Cross member carrying a 17 kg dispensing head along X while itself travelling in Y. Datum: X screw's axis, mid-length; x right, y rear, z up; mm.

- Two size 15 rails, 760 long: seats y −16, z ±49, M4 at 60 pitch.
- Screw supports (62 wide) and motor mount: seat y 31; M5 at x −415, −399, −358, 355, z ±24; 5 mm dowels x −407, −358, 355, z ±14. Motor: 60 square, to x −536.
- Feet, z −60: M6 at x ±450±16, y −3/33; 5 mm dowels x ±450, same y.
- Y nut housing below: M5 screws from above, x 483/533, y −5/19.
- Rear brace: M5, x ±88/±264/±440, z ±36.
- Top fittings, M4: x −58, y 0/30; x −414/−386/−144/−116, y 15.
- Bottom fittings: M4 x −528/−498, y 7; x −172/−128, y 25; M3 x −330/223/296, y −8.

Room: x ±550. Bending sag below 0.01. Sixty yearly.

Rails and screw must be parallel, so one piece carries them all: a 6061-T6 bar, 1,084 × 120 × 63 mm, milled as a channel. Channel and both rail grooves are cut in one set-up.

The channel is 66 mm high, 2 mm clear of the supports on each side, and its floor is the screw's seat. The length covers the motor to x −536. Behind the floor a 15 mm web takes the M5 threads. Above and below, 27 mm lands carry the rails in grooves 1 mm deep and 16 mm wide, with one wall as each rail's datum.

The section's inertia is 63 × 120³/12 − 48 × 66³/12 = 7.9 × 10⁶ mm⁴. Over 900 mm between feet, 170 N at the middle and the beam's own 126 N give 0.007 mm.

The Y nut's screws pass through the lower land, and 10.5 mm holes in the upper land let the driver reach them.

The model, in CadQuery:

```python
"""Beam."""

import cadquery as cq


def grid(across, along, about=(0, 0)):
    """The corners of a rectangle; two points if one side is 0."""
    return [(about[0] + u, about[1] + v) for u in sorted({-across / 2, across / 2}) for v in sorted({-along / 2, along / 2})]


def row(count, pitch, about=0):
    return [about + (k - (count - 1) / 2) * pitch for k in range(count)]


def shifted(points, *centres):
    return [(c[0] + u, c[1] + v) for c in centres for u, v in points]


def swapped(points):
    return [(v, u) for u, v in points]


PITCH = {3: 0.5, 4: 0.7, 5: 0.8, 6: 1}
CLEAR = {5: 5.5}  # ISO 273 medium


class DOWEL:  # ISO 2338
    d = 5
    seat = 8


LEAD_IN = 0.5
PRESS = 0.02
Y_SCREW_X = 508
Y_RAIL_X = 450
X_AXIS_Y = 110
CENTRE_HEIGHT, RAIL_SEAT, RAIL_PITCH = 31, 1, 60


class GUIDE_15:  # HGH15
    w = 15
    top = 28


class SCREW_20:
    feet = grid(50, 24)


class Y:
    screw = SCREW_20
    gauge = 2 * Y_RAIL_X


class X:
    travel = 600
    overrun = 10
    nut = 57
    reach = 44
    guide = GUIDE_15
    rail = 760
    gauge = 98


NUT_FLANGE = 10
HOUSING_LONG = 40
BUFFER = 8
BLOCK_LIP = 4
LIMIT_TRIP = 1  # past the working travel; the drive then has the rest of the overrun to brake in before the nut meets its buffer
END_ROOM = BLOCK_LIP + BUFFER


class BLOCK:
    long = 20
    bolts = 48
    dowels = 28


MOTOR_FACE = -85


class MOUNT:
    bolts = grid(BLOCK.bolts, 16, (0, 30))
    dowels = grid(BLOCK.dowels, 0, (0, 30))


class BEAM:
    long = 1084
    high = 120
    web = 15
    channel = 66
    bolts = grid(32, 36)
    dowels = grid(0, 36)


class STIFFENER:
    bolts = [(x, z) for x in row(6, 176) for z in row(2, 72)]


SADDLE_BACK = X_AXIS_Y - X.reach
X_RAIL_Y = SADDLE_BACK + GUIDE_15.top
BEAM_FACE, BEAM_BACK = X_RAIL_Y - RAIL_SEAT - X_AXIS_Y, CENTRE_HEIGHT + BEAM.web  # from the X screw
BEAM_Y, Y_NUT_Y = X_AXIS_Y + 15, X_AXIS_Y + 7


class SENSOR:
    eye = 17
    flag = 24
    home = 60


LIMIT_AT = LIMIT_TRIP + SENSOR.flag / 2
X_SENSORS = [v - SENSOR.eye for v in (-X.travel / 2 - LIMIT_AT, X.travel / 2 - SENSOR.home, X.travel / 2 + LIMIT_AT)]  # limit, home, limit
X_SENSOR_Y = BEAM_FACE + 9
HUB_HOLES = grid(44, 0)
X_HUB_AT = (-150, 25)


class CHAIN:
    link = 30
    tail = 26
    holes = grid(0, 30)


class Y_CHAIN:
    x = -513


class CABLE_CLAMP:
    on_beam = (-400, -130)
    holes = grid(28, 0)


CHAIN_LAG = 1.5 * CHAIN.link + CHAIN.tail / 2  # from the moving end's screws to the fixed end's, at mid travel
X_CHAIN_ANCHOR = -CHAIN_LAG


def drill(piece, face, points, d, depth):
    return piece.copyWorkplane(face).pushPoints(points).hole(d, depth)


def tap(piece, face, points, m, depth):
    """Blind tapped holes; the tap drill runs on for three pitches."""
    piece = drill(piece, face, points, m, depth)
    return drill(piece, face, points, m - PITCH[m], depth + 3 * PITCH[m])


def seat(piece, face, points, d, depth):
    """An H7 bore with its lead-in."""
    return piece.copyWorkplane(face).pushPoints(points).cskHole(d, d + 2 * LEAD_IN, 90, depth)


def rail_holes(axis, about=0):
    return row(int((axis.rail - 14) // RAIL_PITCH) + 1, RAIL_PITCH, about)


def thread_length(axis):
    return axis.travel + axis.nut + 2 * (END_ROOM + axis.overrun)


def nut_middle(axis):
    """From the screw's fixed shoulder to the middle of the nut housing, at mid travel."""
    return END_ROOM + axis.overrun + axis.travel / 2 + NUT_FLANGE + HOUSING_LONG / 2


def block_middles(axis):
    return BLOCK_LIP - BLOCK.long / 2, thread_length(axis) - BLOCK_LIP + BLOCK.long / 2


def drive_holes(axis):
    """Where bearing blocks and motor mount are screwed down: across the screw, then along it from the nut housing's middle."""
    holes = [(x, z) for z in block_middles(axis) for x in row(2, BLOCK.bolts)] + shifted(MOUNT.bolts, (0, MOTOR_FACE))
    return shifted(holes, (0, -nut_middle(axis)))


def drive_dowels(axis):
    """Two dowels each hold the bearing blocks and the motor mount in line with the rails, and take the thrust."""
    holes = [(x, z) for z in block_middles(axis) for x in row(2, BLOCK.dowels)] + shifted(MOUNT.dowels, (0, MOTOR_FACE))
    return shifted(holes, (0, -nut_middle(axis)))


def make_beam():
    """About the X screw, which lies in the channel between the two rails."""
    half = BEAM.high / 2
    front = cq.Workplane("XZ", origin=(0, BEAM_FACE, 0))
    rail_seat = cq.Workplane("XZ", origin=(0, BEAM_FACE + RAIL_SEAT, 0))
    web = cq.Workplane("XZ", origin=(0, CENTRE_HEIGHT, 0))
    top = cq.Workplane("XY", origin=(0, 0, half))
    # local coordinates on these two are (y, x) and (z, x)
    bottom = cq.Workplane("YX", origin=(0, 0, -half))
    back = cq.Workplane("ZX", origin=(0, BEAM_BACK, 0))

    piece = (
        cq.Workplane("XZ", origin=(0, BEAM_BACK, 0))
        .rect(BEAM.long, BEAM.high)
        .extrude(BEAM_BACK - BEAM_FACE)
        .copyWorkplane(front)
        .rect(BEAM.long, BEAM.channel)
        .cutBlind(-(CENTRE_HEIGHT - BEAM_FACE))
        .copyWorkplane(front)
        .pushPoints([(0, z + 0.5) for z in row(2, X.gauge)])
        .rect(BEAM.long, X.guide.w + 1)
        .cutBlind(-RAIL_SEAT)
    )
    piece = tap(piece, rail_seat, [(x, z) for z in row(2, X.gauge) for x in rail_holes(X)], 4, 12)
    piece = drill(piece, web, swapped(drive_holes(X)), 5, BEAM.web)
    piece = seat(piece, web, swapped(drive_dowels(X)), DOWEL.d - PRESS, DOWEL.seat)

    rails = grid(Y.gauge, 0, (0, BEAM_Y - X_AXIS_Y))
    piece = tap(piece, bottom, swapped(shifted(BEAM.bolts, *rails)), 6, 14)
    piece = seat(piece, bottom, swapped(shifted(BEAM.dowels, *rails)), DOWEL.d - PRESS, DOWEL.seat)
    nut_screws = shifted(Y.screw.feet, (Y_SCREW_X, Y_NUT_Y - X_AXIS_Y))
    piece = drill(piece, bottom, swapped(nut_screws), CLEAR[5], half)
    piece = drill(piece, top, nut_screws, 10.5, half)  # way for the driver
    piece = tap(piece, bottom, [(Y_NUT_Y - X_AXIS_Y, Y_CHAIN.x + x) for _, x in CHAIN.holes], 4, 9)
    piece = tap(piece, bottom, [(X_SENSOR_Y, x) for x in X_SENSORS], 3, 6)
    piece = tap(piece, top, shifted(CHAIN.holes, (X_CHAIN_ANCHOR, BEAM_Y - X_AXIS_Y)), 4, 9)
    piece = tap(piece, top, shifted(CABLE_CLAMP.holes, *[(x, BEAM_Y - X_AXIS_Y) for x in CABLE_CLAMP.on_beam]), 4, 9)
    piece = tap(piece, bottom, swapped(shifted(HUB_HOLES, X_HUB_AT)), 4, 9)
    return tap(piece, back, swapped(STIFFENER.bolts), 5, 11)


result = make_beam()
```
